A cover is needed over the greased cam in the front of a three-jaw air gripper, to keep dirt out; it carries no working load, and 2,000 a year are wanted for dry indoor use. It lies in a recess 31 mm across and 1 mm deep, whose floor is the datum, with the cam rising to 0.5 mm below that floor and the jaws' noses 0.4 mm below it. Three jaw webs 8 mm wide, 120 degrees apart, stand up through it from radius 10 outward when closed and move out by 4.2 mm, and midway between them M3 countersunk screws, with 90 degree heads 5.5 mm across and 1.65 mm high, enter the body on a 22 mm circle, in tapped holes countersunk at 90 degrees to 4.4 mm across at the recess floor.

With no load to carry, thickness follows the recess: 1 mm stainless 304 sheet, which lies flush and needs no coating. Laser cutting gives the outline without a tool, and the screw holes are countersunk afterwards in a jig.

The disc is 30.6 mm across, 0.2 mm clear all round. Its three notches are 8.6 mm wide and begin at radius 9.6, so the webs never touch it. They run out through the rim because the jaws do.

The screw heads are taller than the sheet. Each hole is therefore 4.7 mm wide, with a countersink opening to 6 mm: the head bears on the cone near its full width, and its lower part passes through into the body. The heads end up 0.15 mm proud.

CAD program (FreeCAD, mm):

```python
"""Centre plate. One notch lies along x."""

import FreeCAD as App
import Part
from FreeCAD import Vector

BODY_D = 62
JAW_COUNT = 3
PITCH_ANGLE = 360 // JAW_COUNT
JAW_END = BODY_D / 2
PAD_L = 21
WEB_W = 8
PAD_START = JAW_END - PAD_L
PLATE_SEAT_D, PLATE_T, PLATE_GAP = 31, 1, 0.2
NOTCH_GAP, NOTCH_END_GAP, NOTCH_CORNER = 0.3, 0.4, 0.3
NOTCH_W = WEB_W + 2 * NOTCH_GAP
SCREW_PCD = 22
PLATE_HOLE = 4.7
PLATE_SINK = 6

ORIGIN, UP = Vector(0, 0, 0), Vector(0, 0, 1)

plate = Part.makeCylinder(PLATE_SEAT_D / 2 - PLATE_GAP, PLATE_T)

notch_start = PAD_START - NOTCH_END_GAP
notch = Part.makeBox(PAD_L, NOTCH_W, PLATE_T, Vector(notch_start, -NOTCH_W / 2, 0))
inner_corners = [e for e in notch.Edges if e.BoundBox.XMax < notch_start + 0.01 and e.BoundBox.ZLength > PLATE_T / 2
                 and abs(e.CenterOfMass.y) > NOTCH_W / 2 - 0.01]
notch = notch.makeFillet(NOTCH_CORNER, inner_corners)
for i in range(JAW_COUNT):
    plate = plate.cut(notch.rotated(ORIGIN, UP, i * PITCH_ANGLE))

# 90 degree countersink: as deep to its tip as its radius
sink_r = PLATE_SINK / 2
hole = Part.makeCylinder(PLATE_HOLE / 2, PLATE_T, Vector(SCREW_PCD / 2, 0, 0))
sink = Part.makeCone(0, sink_r, sink_r, Vector(SCREW_PCD / 2, 0, PLATE_T - sink_r))
for i in range(JAW_COUNT):
    angle = PITCH_ANGLE / 2 + i * PITCH_ANGLE
    plate = plate.cut(hole.rotated(ORIGIN, UP, angle))
    plate = plate.cut(sink.rotated(ORIGIN, UP, angle))

result = plate.removeSplitter()
Part.show(result)
```
